The installer lays eight cable cores in this piece by hand, trims them, and pushes it onto a terminal block. Sizes in mm from the block's rear face, where it seats; z up from the cable's axis.

- Cable from behind: jacket 5 to 7, four pairs, insulation 0.9 to 1.2.
- Seated, the cores' centres lie 3.4 back at z ±1.5 and ±4.5, across terminals at x ±5.1, and must be held on both sides of each.
- The terminals stand in two towers, 2.1 thick, 13.2 high and 6.3 long.
- A rib on the block, 2.0 wide and 6.3 long, fills z −7.25 to −6.05 at x 0. It must prevent reversed fitting.
- Block corners beyond x ±5.5 and z ±6.1 stand 1.2 back.
- Two covers press its rear upper and lower edges with 160 N in all, sliding as they close. They leave 14.7 × 15.6, and 8.0 behind the seat.
- V-0; 1,000,000 a year.

Up to 160 N passes through thin walls, so the cap is polycarbonate V0, moulded in two plates with every notch open along the pull.

Two channels, 2.3 wide, slide over the towers. The walls on either side, 1.05 and 1.0 thick, have round-bottomed notches 0.9 wide. These hold insulation of 0.9 to 1.2 inside and outside each terminal, to keep a core from folding away as it is pushed in. Flared mouths help the fingers.

The back wall is 1.2 thick, with a 7.2 hole for the largest jacket and a funnel where it seats. Between the channels, 5.8 is left for the pairs.

The rear upper and lower edges have a radius of 1.2 for the covers to slide on. A keyway 2.2 wide opens the lower wall only; reversed, the upper wall meets the rib and the cap stops 6.3 off. The front corners are cut back to clear the block's.

The part in FreeCAD (millimetres):

```python
"""Wire cap. x runs across, y back from the jack's front face, z up from the cable's axis; the block's rear face, where the cap seats, is at y = BLOCK_BACK."""

import FreeCAD as App
import Part
from FreeCAD import Vector
from math import radians, tan

DRAFT = 0.5
LEAN = tan(radians(DRAFT))
WALL = 1.05
FIT = 0.1
PLAY = 0.2
WAYS = 8
IDC_X = 5.1
IDC_PITCH = 3.0
IDC_ZS = [(1.5 - i) * IDC_PITCH for i in range(WAYS // 2)]
HEEL_X = 5.5
HEEL_Y = 19.4
HEEL_LOW = 6.1
BLOCK_BACK = 18.2
TOWER_T = 2.1
TOWER_H = 13.2
TOWER_END = 24.5
CORE_Y = 21.6  # where the cable's cores, 0.9 to 1.2 across, come to lie: 1 deep in the terminals' slots
KEY_W = 2.0
CAP_W, CAP_H, CAP_T, CAP_R, CAP_CORNER, CAP_PLAY = 14.5, 15.4, 1.2, 1.2, 0.5, 0.15
CAP_BACK = TOWER_END + FIT + CAP_T
CABLE_HOLE, FUNNEL_ANGLE, CAP_NOTCH, CAP_FLARE = 7.2, 30, 0.9, 0.6


def rearward(x, z, width, height, length, lean_x=LEAN, lean_z=LEAN):
    """Block centred on (x, z) that runs from BLOCK_BACK toward the cable and narrows by its leans."""
    w, h = width / 2, height / 2
    dx, dz = length * lean_x, length * lean_z
    return Part.makeWedge(
        x - w, BLOCK_BACK, z - h, z - h + dz, x - w + dx,
        x + w, BLOCK_BACK + length, z + h, z + h - dz, x + w - dx,
    )


def wire_slots(width, bottom, mouth, flare):
    """Cutters for the four round-bottomed slots for a row of cores, which open toward mouth with a lead-in."""
    way, r = (1 if mouth > bottom else -1), width / 2
    wide = r + abs(mouth - bottom) * LEAN
    points = [
        Vector(-CAP_W, y, z)
        for y, z in [
            (bottom, r),
            (mouth - way * flare, wide),
            (mouth, wide + flare / 2),
            (mouth, -wide - flare / 2),
            (mouth - way * flare, -wide),
            (bottom, -r),
        ]
    ]
    arc = Part.Arc(points[-1], Vector(-CAP_W, bottom - way * r, 0), points[0]).toShape()
    outline = Part.Wire(Part.makePolygon(points).Edges + [arc])
    slot = Part.Face(outline).extrude(Vector(2 * CAP_W, 0, 0))
    return [slot.translated(Vector(0, 0, z)) for z in IDC_ZS]


channel, inside, floor = TOWER_T + PLAY, TOWER_H + CAP_PLAY, CAP_BACK - CAP_T
room = 2 * (IDC_X - WALL) - channel

# round shoulders, on which the covers slide
shoulders = Part.makeBox(2 * CAP_W, CAP_BACK, CAP_H, Vector(-CAP_W, 0, -CAP_H / 2))
shoulders = shoulders.makeFillet(
    CAP_R, [e for e in shoulders.Edges if e.BoundBox.XLength > CAP_W]
)

# the corners' radius shrinks with the draft, about a straight axis
corner_x, corner_z = CAP_W / 2 - CAP_CORNER, CAP_H / 2 - CAP_CORNER
corner_end = BLOCK_BACK + CAP_BACK
profile = Part.makePolygon([
    Vector(corner_x, BLOCK_BACK, corner_z),
    Vector(corner_x + CAP_CORNER, BLOCK_BACK, corner_z),
    Vector(corner_x + CAP_CORNER - CAP_BACK * LEAN, corner_end, corner_z),
    Vector(corner_x, corner_end, corner_z),
    Vector(corner_x, BLOCK_BACK, corner_z),
])
corner = Part.Face(profile).revolve(
    Vector(corner_x, 0, corner_z), Vector(0, -1, 0), 90
)
corners = [corner, corner.mirror(Vector(0, 0, 0), Vector(1, 0, 0))]
corners += [c.mirror(Vector(0, 0, 0), Vector(0, 0, 1)) for c in corners]

tall = rearward(0, 0, 2 * corner_x, CAP_H, CAP_BACK, lean_x=0)
broad = rearward(0, 0, CAP_W, 2 * corner_z, CAP_BACK, lean_z=0)
cap = tall.multiFuse([broad] + corners).removeSplitter()
cap = cap.common(shoulders)  # the shoulders' flat back trims it

# a channel that slides on each row of towers, room for the pairs, and the keyway
depth = floor - BLOCK_BACK
for x in (-IDC_X, IDC_X):
    cap = cap.cut(rearward(x, 0, channel, inside, depth))
pairs = rearward(0, 0, room, inside, depth)
keyway = rearward(0, -CAP_H / 2, KEY_W + PLAY, CAP_H, depth)
cap = cap.cut(pairs).cut(keyway)

# its front corners clear the block's
heel_w = CAP_W - 2 * (HEEL_X - FIT)
heel_h = CAP_H - 2 * (HEEL_LOW - FIT)
for x in (-CAP_W / 2, CAP_W / 2):
    for z in (-CAP_H / 2, CAP_H / 2):
        heel = Part.makeBox(
            heel_w,
            HEEL_Y + FIT - BLOCK_BACK,
            heel_h,
            Vector(x - heel_w / 2, BLOCK_BACK, z - heel_h / 2),
        )
        cap = cap.cut(heel)

# the jacket passes the back wall and seats in a funnel
funnel_r = CABLE_HOLE / 2 - CAP_T * tan(radians(FUNNEL_ANGLE))
profile = Part.makePolygon([
    Vector(0, floor - CAP_T, 0),
    Vector(0, CAP_BACK, 0),
    Vector(0, CAP_BACK, CABLE_HOLE / 2),
    Vector(0, floor, CABLE_HOLE / 2),
    Vector(0, floor - CAP_T, funnel_r),
    Vector(0, floor - CAP_T, 0),
])
cable = Part.Face(profile).revolve(Vector(0, 0, 0), Vector(0, 1, 0), 360)
cap = cap.cut(cable)

# notches that pinch each core on both sides of its terminal
for notch in wire_slots(CAP_NOTCH, CORE_Y, BLOCK_BACK, CAP_FLARE):
    cap = cap.cut(notch)

result = cap.removeSplitter()
Part.show(result)
```
